- A small connector that joins rods and screws at right angles in a construction kit.
- Datum: its centre. Two parallel axes lie 7.5 mm either side of it; a third passes through the centre, square to both.
- The parallel axes take 4.9 mm wooden dowels, which must stay put by friction, or 4.5 mm pegs, which must rock.
- The central axis takes a 4.9 mm dowel, a 4.8 mm machine screw, or a 5.49 mm screw that must hold without a nut.
- Largest side load: a dowel in one parallel axis is pushed sideways with 50 N, 15.5 mm from the block's face.
- Pupils press the rods in and pull them out by hand, many times.
- 90,000 a year.

At 90,000 a year this is an injection moulding, and the tool should need no side cores, although the holes cross. ABS is tough enough for repeated pressing.

The two parallel holes are formed along the tool's opening direction. Each has six teeth closing to 4.7 mm, so a 4.9 mm dowel crushes in and a 4.5 mm peg turns. A 1.1 mm slit from each hole to the end of the block lets the wall give as a dowel enters.

The crosswise hole is made of half-round seats: the middle 4 mm opens one way and the two outer parts the other, so both tool halves form it and draw straight out. At 4.75 mm it is 0.15 mm tight on a dowel and lets a 5.49 mm screw cut about 0.4 mm deep.

The steps between the middle and outer seats lean 3°. Without draft, the two tool halves would slide on each other there at every closing, and would gall and then flash into the hole. The middle part is thus 4 mm wide at half height, 4.5 mm at the face where its seat opens and 3.5 mm at the other.

The body is 25 × 10 × 10 mm. Its 10 mm depth gives a side-loaded dowel a long seat.

The part in CadQuery (millimetres):

```python
"""Block."""

import math
import cadquery as cq

PITCH = 7.5
HOLE_D = 5.2
TEETH, TOOTH_W, TOOTH_TIP_D = 6, 1.3, 4.7  # the teeth are crush ribs, 0.2 tight on a dowel
LEAD_IN_D = 5.8
LEAD_IN = 0.7
DRAFT, PIN_DRAFT, STEP_DRAFT = 1, 0.55, 3  # degrees
STRIP_T = 4.5
BLOCK_L, BLOCK_W, BLOCK_SLIT, BLOCK_BRIDGE, CROSS_D = 25, 10, 1.1, 4, 4.75


def slope(length, angle=PIN_DRAFT):
    return length * math.tan(math.radians(angle))


def toothed_hole(depth):
    """The room of one toothed hole, centred on the origin: six teeth between drafted grooves, and a lead-in at each mouth."""
    root, tip, mouth = HOLE_D / 2, TOOTH_TIP_D / 2, LEAD_IN_D / 2
    top = depth / 2
    teeth = (
        cq.Workplane("XY")
        .polarArray(root, 180 / TEETH, 360, TEETH)
        .rect(root, TOOTH_W)
        .extrude(top, taper=PIN_DRAFT)
    )
    grooves = cq.Workplane("XY").circle(root - slope(top)).extrude(top, taper=-PIN_DRAFT).cut(teeth)
    # the teeth grip over the middle 4.5 mm (STRIP_T), and ease off beyond it
    bore = (
        cq.Workplane("XZ")
        .polyline([(0, 0), (tip, 0), (tip, STRIP_T / 2), (tip + slope(top - STRIP_T / 2), top), (0, top)])
        .close()
        .revolve(360, (0, 0), (0, 1))
    )
    lead_in = (
        cq.Workplane("XZ")
        .polyline([(0, top - LEAD_IN), (mouth - LEAD_IN, top - LEAD_IN), (mouth, top), (0, top)])
        .close()
        .revolve(360, (0, 0), (0, 1))
    )
    return grooves.union(bore).union(lead_in).mirror("XY", union=True)


def cross_seat(d, way):
    """A seat for a block's crosswise hole, open upward (1) or downward (-1)."""
    mouth = d / 2 + slope(BLOCK_W / 2, DRAFT)
    return (
        cq.Workplane("XZ")
        .workplane(offset=-BLOCK_W)
        .moveTo(-d / 2, 0)
        .lineTo(-mouth, way * BLOCK_W / 2)
        .lineTo(mouth, way * BLOCK_W / 2)
        .lineTo(d / 2, 0)
        .threePointArc((0, -way * d / 2), (-d / 2, 0))
        .close()
        .extrude(2 * BLOCK_W)
    )


def make_block():
    """Two slit holes along z; the hole along y is formed by seats that open up and down in turn."""
    outline = (
        cq.Sketch()
        .rect(BLOCK_L, BLOCK_W)
        .push([(-BLOCK_L / 2, 0), (BLOCK_L / 2, 0)])
        .rect(BLOCK_L - 2 * PITCH, BLOCK_SLIT, mode="s")
        .reset()
    )
    part = (
        cq.Workplane("XY")
        .placeSketch(outline)
        .extrude(BLOCK_W / 2, taper=DRAFT)
        .mirror("XY", union=True)
    )
    hole = toothed_hole(BLOCK_W)
    for x in (-PITCH, PITCH):
        part = part.cut(hole.translate((x, 0, 0)))

    # the steps lean, so that the tool halves close on each other without sliding
    lean = slope(BLOCK_W / 2, STEP_DRAFT)
    low, high = BLOCK_BRIDGE / 2 + lean, BLOCK_BRIDGE / 2 - lean
    bridge = (
        cq.Workplane("YZ")
        .workplane(offset=-BLOCK_W / 2)
        .polyline([(-low, -BLOCK_W / 2), (low, -BLOCK_W / 2), (high, BLOCK_W / 2), (-high, BLOCK_W / 2)])
        .close()
        .extrude(BLOCK_W)
    )
    # the middle seat, then the outer two
    part = part.cut(cross_seat(CROSS_D, -1).intersect(bridge))
    return part.cut(cross_seat(CROSS_D, 1).cut(bridge))


result = make_block()
```
